- This gear belongs to the hand-cranked drive that moves a draw-out circuit breaker in its cradle. A rack slides under it, and it turns the cross shaft on which it sits.
- Shaft: hexagon bar, 14 mm across flats. Its axis is the datum.
- Rack: steel, module 2, 20 degrees, 20 mm wide, with its pitch line 18 mm below the axis. One tooth of the gear must be centred on a corner of the hexagon.
- Spacer tubes, 20 mm outside and 17 mm inside, bear on both end faces and keep it in place along the shaft.
- Motion: 98.9 mm of rack, which is 315 degrees, about once a year.
- Worst load: a short circuit throws the breaker outward with 11 kN. Forks 65 mm long and sectors of 118 mm radius turn that into 11 x 65 / 118 = 6.1 kN at the teeth, at standstill.
- Indoors, 40 °C, dusty, greased.
- 3,000 a year.

A single tooth may have to hold 6.1 kN, so strength at the root decides this gear. The rack's module and distance give 18 teeth, which a 20 degree hob cuts without undercutting the root.

I use the rack's whole width of 20 mm. With a form factor of 0.309 the root then sees 6,100 / (20 x 2 x 0.309) = 490 MPa. Half the width would double that. Mild steel would yield, so the gear is hobbed from 42CrMo4 and hardened.

The bore is a hexagon of 14.1 mm, which slides onto the shaft and needs no key. Its corners are relieved with a radius of 0.6 mm, because sharp ones could start cracks in the quench. Eighteen teeth on six corners put a tooth over every corner, so the gear fits in any of the six positions. About 7 mm of steel remains between a corner and the nearest root.

The teeth are 0.2 mm thin, for backlash.

CAD program (build123d, mm):

```python
"""Rack pinion. It takes the load of both sectors, 6.1 kN, which is 490 MPa."""

from math import acos, atan2, cos, degrees, dist, radians, sin, sqrt, tan
from build123d import *

RUN = 0.1  # play of the bore on the shaft, across flats
MODULE = 2
PINION_TEETH = 18
CROSS_HEX = 14
RACK_W = 20
PINION_HEX = CROSS_HEX + RUN  # the gear slides onto the hexagon, between its two spacers


def polar(radius, angle, about=(0, 0)):
    return about[0] + radius * cos(radians(angle)), about[1] + radius * sin(radians(angle))


def bearing(p, q):
    return degrees(atan2(q[1] - p[1], q[0] - p[0])) % 360


def discs(places, d):
    return [Pos(*p) * Face(Wire.make_circle(d / 2)) for p in places]


def hexagon(flats, angle=0, r=0):
    return outline([(*polar(flats / sqrt(3), angle + 60 * k), r) for k in range(6)])


def contour(points):
    """A closed sketch of lines; a point in a list of its own is the middle of an arc."""
    edges, here, middle = [], points[0], None
    for p in [*points[1:], points[0]]:
        if isinstance(p, list):
            middle = p[0]
        elif dist(here, p) > 1e-6:
            edges.append(Edge.make_three_point_arc(here, middle, p) if middle else Edge.make_line(here, p))
            here, middle = p, None
    return Face(Wire(edges))


def outline(corners):
    """A polygon; a third number rounds that corner."""
    points = []
    for before, corner, after in zip([corners[-1], *corners], corners, [*corners[1:], corners[0]]):
        p, r = tuple(corner[:2]), corner[2] if len(corner) > 2 else 0
        if not r:
            points.append(p)
            continue
        a, b = bearing(p, before), bearing(p, after)
        half = ((b - a + 180) % 360 - 180) / 2
        run, rise = r / tan(radians(abs(half))), r / sin(radians(abs(half))) - r
        points += [polar(run, a, p), [polar(rise, a + half, p)], polar(run, b, p)]
    return contour(points)


def involute_teeth(teeth, numbers, first=0, backlash=0.2):
    """Contour points of the 20 degree teeth with these numbers; tooth 0 stands at the angle first."""
    pitch = MODULE * teeth / 2
    base, root, tip = pitch * cos(radians(20)), pitch - 1.25 * MODULE, pitch + MODULE
    roll = lambda r: degrees(sqrt(r * r - base * base) / base - acos(base / r))
    half = lambda r: 90 / teeth - degrees(backlash / 2 / pitch) + roll(pitch) - roll(r)
    low, points = max(base, root), []
    for k in numbers:
        a = first + 360 * k / teeth
        points += [polar(root, a - half(low)), polar(low, a - half(low)), [polar(pitch, a - half(pitch))], polar(tip, a - half(tip)), [polar(tip, a)],
                   polar(tip, a + half(tip)), [polar(pitch, a + half(pitch))], polar(low, a + half(low)), polar(root, a + half(low))]
    return points


def pad(sketch, axis, start, end, draft=0, mode=Mode.ADD):
    """Extrudes sketches along x (drawn in y, z), y (x, z) or z (x, y) from start to end; draft narrows them on the way."""
    plane = {"x": Plane.YZ.offset(start), "y": Plane.XZ.offset(-start), "z": Plane.XY.offset(start)}[axis]
    backward = (end > start) == (axis == "y")
    solids = []
    for face in [f for s in (sketch if isinstance(sketch, list) else [sketch]) for f in s.faces()]:
        face = face if face.normal_at().Z > 0 else -face
        rise = Vector(0, 0, abs(end - start))
        solid = Solid.extrude_taper(face, rise, draft) if draft else Solid.extrude(face, -rise if backward else rise)
        solids.append(plane.location * (solid if (solid.center().Z < 0) == backward else solid.mirror(Plane.XY)))
    add(solids, mode=mode)


def pinion_bore():
    """Its corners are relieved, so that they start no cracks in the quench."""
    return hexagon(PINION_HEX) + discs([polar(PINION_HEX / sqrt(3) - 0.45, 60 * k) for k in range(6)], 1.2)


wide = RACK_W

with BuildPart() as piece:
    pad(contour(involute_teeth(PINION_TEETH, range(PINION_TEETH))) - pinion_bore(), "z", -wide / 2, wide / 2)

result = piece.part
```
